The camera of a robotic mower looks forward from a flat housing on its nose. This is the housing's upper half; 20,000 a year.

Datum: the housing's neck axis, z 0 at the seam with the lower half (mm).

- Seam outline: corners at (62, ±24), (38, ±50) and (-77, ±50), with radii 3, 6 and 26.
- Lower half: floor at z -4.3, and behind x -15 two posts of the same height, with 3.3 holes at (0, ±32), (31.5, ±32) and (-52, ±32).
- Lens frame: 36 wide, up to z 14, front at x 67. Shade it from rain and high sun.
- Camera inside: up to z 13.
- Two light rods, 2.5 thick and 82 long, lie along x from -38 to 44 at y ±36.2, z 16.3, and show from above. Lamps shine up at x -15.
- A dark trim band, 1.3 thick measured upright (1.2 square to the slope), runs round rear and flanks.
- 120 N downward at x 45, on top.
- Rain and full sun. A bead of sealant closes the seam and beds the light rods.

Full sun decides for ASA, which keeps its colour and toughness outdoors; the shape is a natural moulding, open below.

The flanks rise in three flat steps to a roof at z 23. The wall is about 2.2 mm in the lowest step and about 3 mm in the sloping ones, of which 1.8 mm is left under the trim band; the roof is 2.6 mm. If a strip 40 mm wide, spanning 50 mm, takes the 120 N, it bends at 120 x 50 / 4 / 45 = 33 MPa. ASA yields at about 45, so this needs a test.

Six bosses reach down past the seam to z -4.3. The screws come from below, so no screw hole faces the rain.

The front opening is 36.4 mm wide and ends at z 14. Above it an eave runs out to x 72, 5 mm past the lens frame. A hanging drop is about 4 mm wide, so an eave that ended 1 mm past the frame would still let it get wet, and would keep sun at 60° off only its top 1.6 mm. This one lets the drops fall clear and shades the top 8.5 mm. Before the part is made, check that the camera does not see the eave's edge. A forward slide forms the opening under it.

Each light rod lies in a groove open at the top, with a slot beneath at x -15 for its lamp. The slot leads into the housing, so clear sealant must bed the rod along its whole length to keep the rain out. A shallow recess takes the trim band, and a small pocket at the rear leaves room for the band's gate.

The part in build123d (millimetres):

```python
"""Pod cover. x and y count from the neck's axis, but z from the ground: the seam, z 0 in the brief, lies at 265 here."""

import math
from build123d import *

DRAFT = 1.5
PILOT = {2.2: 1.7, 2.9: 2.3, 3.5: 2.8, 4.2: 3.3}  # cored holes for thread-forming screws
BOSS = {2.2: 5, 2.9: 6.4, 3.5: 7.6, 4.2: 8.8}
POD_SEAM = 265
POD_WALL = 2.2
POD_PLAN = [(62, 24, 3), (38, 50, 6), (-77, 50, 26)]
POD_LEVELS = [(275, POD_PLAN, 0.5), (281.5, [(60, 21, 3), (47.5, 36, 4), (-60, 36, 16)], 0), (288, [(53, 17, 2), (50, 25, 2), (-41, 27, 5)], 0)]
SINK_Z = 258.5
POD_SCREWS = [(0, 32), (31.5, 32)]
POD_REAR_SCREW = (-52, 32)
HOOD_W = 36
HOOD_TOP = 279
BAND_INSET, BAND_GATE_Z, BAND_GATE_W = 2.2, 274.2, 4.4  # the band's gate lies under its rear edge, over a pocket in the cover
GUIDE_D, GUIDE_L, GUIDE_AT = 2.5, 82, (3, 36.2, 281.3)


def slope(degrees):
    return math.tan(math.radians(degrees))


def sides(places):
    """Each place, and its twin on the other side of the middle plane."""
    return [(p[0], side * p[1], *p[2:]) for p in places for side in (-1, 1)]


def symmetric(half):
    """The whole outline from its left half, which runs from the front of the middle line to the rear."""
    left = [p for p in half if p[1]]
    return left + [(p[0], -p[1], *p[2:]) for p in left[::-1]]


def oblong(length, width, r, x=0, y=0):
    return [(x + i * length / 2, y + j * width / 2, r) for i, j in ((1, 1), (-1, 1), (-1, -1), (1, -1))]


def outline(corners, z=0, inset=0, plane=Plane.XY):
    """A sketch from corners (x, y) or (x, y, radius), drawn in by inset, at height z over the plane."""
    points = [Vector(c[0], c[1], z) for c in corners]
    hand = math.copysign(1, sum(a.cross(b).Z for a, b in zip(points, points[1:] + points[:1])))
    turns = []
    for k, corner in enumerate(corners):
        come, go = (points[k] - points[k - 1]).normalized(), (points[(k + 1) % len(points)] - points[k]).normalized()
        at = points[k] + Vector(-(come + go).Y, (come + go).X) * (hand * inset / (1 + come.dot(go)))
        bend = math.atan2(come.cross(go).Z, come.dot(go))
        if len(corner) > 2 and corner[2]:
            r = max(corner[2] - inset * math.copysign(1, bend * hand), 0.3)
            leg = r * math.tan(abs(bend) / 2)
            turns.append([at - come * leg, at + (go - come).normalized() * (r / math.cos(bend / 2) - r), at + go * leg])
        else:
            turns.append([at])
    edges = []
    for turn, following in zip(turns, turns[1:] + turns[:1]):
        edges += [Edge.make_three_point_arc(*turn)] if len(turn) > 1 else []
        edges += [Edge.make_line(turn[-1], following[0])] if (turn[-1] - following[0]).length > 1e-6 else []
    return plane * Face(Wire(edges))


def tapered(corners, z0, z1, draft=DRAFT, inset=0, plane=Plane.XY):
    """An extrusion of the outline from z0 to z1 that narrows by the draft on its way."""
    ends = outline(corners, z0, inset, plane), outline(corners, z1, inset + abs(z1 - z0) * slope(draft), plane)
    return Solid.make_loft([end.outer_wire() for end in ends], ruled=True)


def profile(corners):
    """A half section (r, z) to revolve about z."""
    return outline(corners, plane=Plane.XZ)


def peg(d, z0, z1, draft=1, at=(0, 0)):
    """A round post or core pin of diameter d at z0, which narrows by the draft toward z1."""
    tip = d / 2 - abs(z1 - z0) * slope(draft)
    return Pos(at[0], at[1]) * Solid.revolve(profile([(0, z0), (d / 2, z0), (tip, z1), (0, z1)]), 360, Axis.Z)


def block(x0, x1, y0, y1, z0, z1):
    return Solid.make_box(abs(x1 - x0), abs(y1 - y0), abs(z1 - z0), Plane((min(x0, x1), min(y0, y1), min(z0, z1))))


def across(corners, y0=-300, y1=300, inset=0):
    """A side view (x, z) extruded across the mower."""
    return Solid.extrude(outline(corners, -y0, inset, Plane.XZ), (0, y1 - y0, 0))


def lofted(levels, inset=0, drop=0):
    """Straight flanks through levels (z, left half of the plan, inset)."""
    return Solid.make_loft([outline(symmetric(plan), z - drop, own + inset).outer_wire() for z, plan, own in levels], ruled=True)


def pod_outside(inset=0, drop=0):
    return lofted([(POD_SEAM + drop, POD_PLAN, 0), *POD_LEVELS], inset, drop)


def pod_inlay(gap=0):
    """The dark band round the pod's rear and flanks, or with a gap its recess."""
    low, high = POD_LEVELS[0][1], POD_LEVELS[1][1]
    zone = tapered(symmetric(low), 270, 283, 0, BAND_INSET - gap) & tapered(symmetric([(55, 37), (37, 49), (37, 60), (-90, 60)]), 270, 283, 0, -gap)
    if gap:  # the recess runs out at the band's tips, where its edge would be too thin to fill
        zone += block(38, 56, -50, 50, 278, 283)
    zone -= tapered(symmetric([(70, 36), high[2]]), 270, 283, 0, gap - 1.6)
    return zone - Pos(0, 0, -1.3) * pod_outside()


def band_gate(gap=0, depth=0):
    """The pad under the band that takes its gate, or with a gap and a depth its pocket."""
    rear, half = POD_PLAN[-1][0] + BAND_INSET, BAND_GATE_W / 2 + 2 * gap
    return block(rear - gap, rear + 1.2 + 2 * gap, -half, half, BAND_GATE_Z - depth, BAND_GATE_Z + 1.2)


def pod_room():
    (z1, low, _), (z2, high, _), (z3, top, _) = POD_LEVELS
    return lofted([(POD_SEAM, low, POD_WALL), (z1 - 2.2, low, POD_WALL + 0.5), (z2 - 3, high, 0.8), (z3 - 2.6, top, 0.8)])


def hood_notch():
    """The cover's opening for the lens hood; it widens forward, for the slide that forms it under the eave."""
    return Solid.make_loft([outline(oblong(HOOD_W + 0.4 + 2 * grow, HOOD_TOP - POD_SEAM + grow, 0, 0, (HOOD_TOP + POD_SEAM + grow) / 2), x, plane=Plane.YZ).outer_wire() for x, grow in ((57, 0), (107, 0.5))], ruled=True)


with BuildPart() as cover:
    add(pod_outside())
    add(across([(54, HOOD_TOP), (72, HOOD_TOP), (71.8, HOOD_TOP + 2.2, 1), (54, HOOD_TOP + 3.4)], -HOOD_W / 2 - 0.2, HOOD_W / 2 + 0.2))  # eave over the lens
    add(pod_room(), mode=Mode.SUBTRACT)
    add(hood_notch(), mode=Mode.SUBTRACT)
    for x, y in sides([*POD_SCREWS, POD_REAR_SCREW]):
        face = SINK_Z + POD_WALL
        add((peg(BOSS[2.9], face, POD_LEVELS[-1][0], -0.5, (x, y)) & pod_outside(1, 1.6) + block(-70, 60, -40, 40, face, POD_SEAM)) - peg(PILOT[2.9], face, face + (18 if x > -20 else 15), 0.5, (x, y)))
    add(tapered(oblong(5, 8, 0, POD_PLAN[-1][0] + 3.7), BAND_GATE_Z + 0.1, BAND_GATE_Z - 2.2, 1))  # floor of the gate's pocket
    add([pod_inlay(0.15), band_gate(0.15, 0.7)], mode=Mode.SUBTRACT)
    with Locations(*sides([GUIDE_AT])):
        add(tapered(oblong(GUIDE_L + 0.4, GUIDE_D + 0.1, 0), -GUIDE_D / 2, 5, -1), mode=Mode.SUBTRACT)
        add(tapered(oblong(16, 1.6, 0.6, -18), -5.5, -1.2, -1), mode=Mode.SUBTRACT)  # the lamp shines through here

result = cover.part
```
